Mounting panel for a vehicle's control devices, about 12 kg in all, some giving off heat. Position u runs along it, z up from the floor.

- Frame: M6 threads at u = -540, 0, 540; z = 90 and 577. Room: u ±600, z 60 to 597.
- M5 device screws, in pairs (u: z/z): ±480: 366/534; ±355, 170: 376/524; -200: 361/519; -10: 371/529; 274: 386/514; -535, -395, -180: 221/289; 30: 151/279; 320: 161/269; 535: 171/259.
- M5 duct screws: u = -450, 0, 450; z = 325.
- 120 mm fan at (430, 215), M4 at ±52.5 both ways, blowing through the panel.
- Circuit board at (210, 215), M3 at ±49 and ±44.
- A 25 mm shaft passes at (-258, 541), out of a welded-in 36 mm bush.
- No access behind once fitted. 24 yearly.

With no access behind, every device screw needs a thread in the panel itself. That sets the thickness: 10 mm offers an M5 screw up to two diameters of thread, which suits aluminium. The same plate spreads the devices' heat. It weighs about 16 kg, where steel would weigh 46.

The outline is 1160 x 520 mm with 10 mm corners. It covers both rows of frame screws and stays 20 mm clear of the room's ends. Six 6.6 mm holes take the frame screws.

The fan gets a 114 mm opening, so its frame still has a rim to sit on. A 44 mm hole lets the shaft through and leaves 4 mm all round its 36 mm bush for the weld.

Outline and openings are laser-cut from flat plate, then the screw holes are drilled and tapped. A change of device costs only a few new holes.

The part in build123d (millimetres):

```python
"""Control panel, drawn lying flat: x is the brief's u, y is its height z from the floor, and the devices sit on the upper face."""

from build123d import *

FRAME_TOP = 597
CHORD_Z = 60
TOP_RAIL = (60, 40, 6)
LOW_RAIL = (40, 60, 6)
PROP_Y = 258
PROP_Z = 541
PROP_BUSH = (36, 5)
PANEL_T = 10
PANEL_HALF = 580
PANEL_ZS = (70, 590)
PANEL_SCREW_US = (-540, 0, 540)
PANEL_SCREWS = [(u, z) for u in PANEL_SCREW_US for z in (CHORD_Z + LOW_RAIL[1] / 2, FRAME_TOP - TOP_RAIL[1] / 2)]  # in line with the side rails
DEVICE_EAR = 9
CONTROL_DEVICES = {
    "Traction amplifier": (110, 150, 60, [(-480, 450), (480, 450)]),
    "Steering amplifier": (90, 130, 45, [(-355, 450), (355, 450)]),
    "Lift amplifier": (150, 140, 85, [(-200, 440)]),
    "Vehicle controller": (200, 140, 60, [(-10, 450)]),
    "Safety controller": (135, 130, 100, [(170, 450)]),
    "Brake module": (60, 110, 100, [(274, 450)]),
    "Battery fuse": (40, 50, 40, [(-535, 255)]),
    "Drive fuses": (210, 50, 55, [(-395, 255)]),
    "Terminal block": (160, 50, 45, [(-180, 255)]),
    "Converter": (200, 110, 50, [(30, 215)]),
    "Actuator relay": (60, 90, 100, [(320, 215)]),
    "Horn": (70, 70, 50, [(535, 215)]),
}
DUCT_Z = 325
DUCT_SCREWS = (-450, 0, 450)
FAN, FAN_HOLES, FAN_AT = (120, 25), 52.5, (430, 215)
BOARD_AT = (210, 215)
BOARD_HOLES = [(u, v) for u in (-49, 49) for v in (-44, 44)]
CLEAR = {3: 3.4, 4: 4.5, 5: 5.5, 6: 6.6, 8: 9, 10: 11, 12: 13.5, 20: 22}  # ISO 273 medium


def corners(dx, dy, x=0, y=0):
    return [(x + i * dx, y + j * dy) for j in (-1, 1) for i in (-1, 1)]


def pierce(d, points):
    """Round holes in the open sketch."""
    with Locations(*points):
        Circle(d / 2, mode=Mode.SUBTRACT)


def device_screws(devices):
    """Two screws for each device, through its ears."""
    return [(u, v + s * (h / 2 + DEVICE_EAR)) for _, h, _, places in devices.values() for u, v in places for s in (-1, 1)]


DUCT_SCREW_AT = [(u, DUCT_Z) for u in DUCT_SCREWS]
FAN_SCREWS = corners(FAN_HOLES, FAN_HOLES, *FAN_AT)
BOARD_SCREWS = [(BOARD_AT[0] + u, BOARD_AT[1] + v) for u, v in BOARD_HOLES]


def panel_outline():
    with BuildSketch() as outline:
        with Locations((0, sum(PANEL_ZS) / 2)):
            RectangleRounded(2 * PANEL_HALF, PANEL_ZS[1] - PANEL_ZS[0], 10)
        pierce(CLEAR[6], PANEL_SCREWS)
    return outline.sketch


with BuildPart() as panel:
    with BuildSketch():
        add(panel_outline())
        pierce(5, device_screws(CONTROL_DEVICES) + DUCT_SCREW_AT)
        pierce(4, FAN_SCREWS)
        pierce(3, BOARD_SCREWS)
        pierce(FAN[0] - 6, [FAN_AT])
        pierce(PROP_BUSH[0] + 8, [(-PROP_Y, PROP_Z)])
    extrude(amount=PANEL_T)

result = panel.part
```
